Three cameras and three infrared lamps in the patrol robot's tower need holding, all in the same way: looking 10 degrees down. That makes 600 brackets a year.

The mast is a 60 mm square profile. Each face has two T-slots, 30 apart, that take M5 nuts. Midway between them a 5 mm pin stands 4 proud; it is there to set the bracket's height, and its own height can be chosen to suit.

Camera and lamp share one case: 40 square and 42 long, with two M3 threads 28 apart in its back and a nose of 28 diameter, 35 long, in front. It weighs up to 150 g. A tube surrounds everything, its inner wall 91 from the mast's face, and the nose mustn't touch it. Reckon with 5 g. The aim has to come back by itself after a bracket has been off.

One bend can set the downward tilt for good, so there is nothing to adjust there. I take 2 mm aluminium, 56 wide, laser cut, bent and anodised.

The lower 30 mm lies flat on the mast. It has two 5.5 holes, 30 apart, for the slots, and between them a 5.2 hole that drops over the pin. This pin brings the height back after service, but alone it doesn't bring back the direction: the nuts slide in their slots, and as both screws lie level with the pin, the bracket can turn about it by some 10 degrees either way until they are tight. So I ask the mast's designer for a second 5 mm pin at each bracket, 12 above the first and also 4 proud, and the bracket has an upright slot for it, 5.2 wide and 6 high. That leaves about 1 degree either way.

Above that, a 58 mm leg leans out by 10 degrees and carries the case 40 from the bend. There the sheet stands about 7 off the mast, which leaves room for the heads of the two M3 screws behind it.

Depth is the tight dimension. Case and nose are 77 long, and the nose's upper edge ends about 87 from the mast, under 4 short of the tube. Seating the case higher up the leg would use that up.

At 5 g the case pulls with 7.4 N, some 42 out: about 8 MPa in the sheet, and 9 beside the slot.

CAD program (CadQuery, mm):

```python
"""Camera bracket. z = 0 is the mast's face, and z points out from it; y is up, counted from the pin's hole."""

import math
import cadquery as cq

CORNER_R = 4
SHEET_T = 2
SLOT_PITCH = 30
MAST_PIN_HOLE = 5.2
PIN_SLOT_Y, PIN_SLOT_H = 12, 6  # for the mast's second pin, which sets the direction; upright, so that the first alone sets the height
SENSOR_BRACKET_W = 56
SENSOR_BRACKET_LEGS = (10, 20, 58)
SENSOR_SEAT = 40
CAMERA_TILT = 10
CAMERA_SCREWS = 28
CLEARANCE = {3: 3.4, 4: 4.5, 5: 5.5, 6: 6.6, 8: 9}


def sensor_seat(tilt):
    """The middle of the sensor's seat on a bracket's leaning face."""
    s, c = math.sin(math.radians(tilt)), math.cos(math.radians(tilt))
    y = SENSOR_BRACKET_LEGS[1] + SENSOR_SEAT * c - SHEET_T / 2 * s
    z = SHEET_T / 2 + SENSOR_SEAT * s + SHEET_T / 2 * c
    return cq.Plane(origin=(0, y, z), xDir=(1, 0, 0), normal=(0, -s, c))


tilt = CAMERA_TILT

below, above, leg = SENSOR_BRACKET_LEGS
s, c = math.sin(math.radians(tilt)), math.cos(math.radians(tilt))
u, v = leg * c, leg * s
half = SHEET_T / 2
mitre = half * math.tan(math.radians(tilt / 2))

part = (
    cq.Workplane("YZ", origin=(-SENSOR_BRACKET_W / 2, 0, 0))
    .polyline([
        (-below, 0),
        (above + mitre, 0),
        (above + u + half * s, half + v - half * c),
        (above + u - half * s, half + v + half * c),
        (above - mitre, SHEET_T),
        (-below, SHEET_T),
    ])
    .close()
    .extrude(SENSOR_BRACKET_W)
)

# the bend, with an inside radius of one thickness
part = part.edges(cq.selectors.NearestToPointSelector((0, above + mitre, 0))).fillet(2 * SHEET_T)
part = part.edges(cq.selectors.NearestToPointSelector((0, above - mitre, SHEET_T))).fillet(SHEET_T)

# the sheet's four corners
part = (
    part.edges()
    .filter(lambda e: e.geomType() == "LINE" and abs(e.Length() - SHEET_T) < 0.01)
    .fillet(CORNER_R)
)

part = (
    part.copyWorkplane(cq.Workplane("XY", origin=(0, 0, SHEET_T)))
    .pushPoints([(-SLOT_PITCH / 2, 0), (SLOT_PITCH / 2, 0)])
    .hole(CLEARANCE[5])
    .pushPoints([(0, 0)])
    .hole(MAST_PIN_HOLE)
    .pushPoints([(0, PIN_SLOT_Y)])
    .slot2D(PIN_SLOT_H, MAST_PIN_HOLE, 90)
    .cutBlind(-SHEET_T)
)

result = (
    part.copyWorkplane(cq.Workplane(sensor_seat(tilt)))
    .pushPoints([(-CAMERA_SCREWS / 2, 0), (CAMERA_SCREWS / 2, 0)])
    .hole(CLEARANCE[3])
)
```
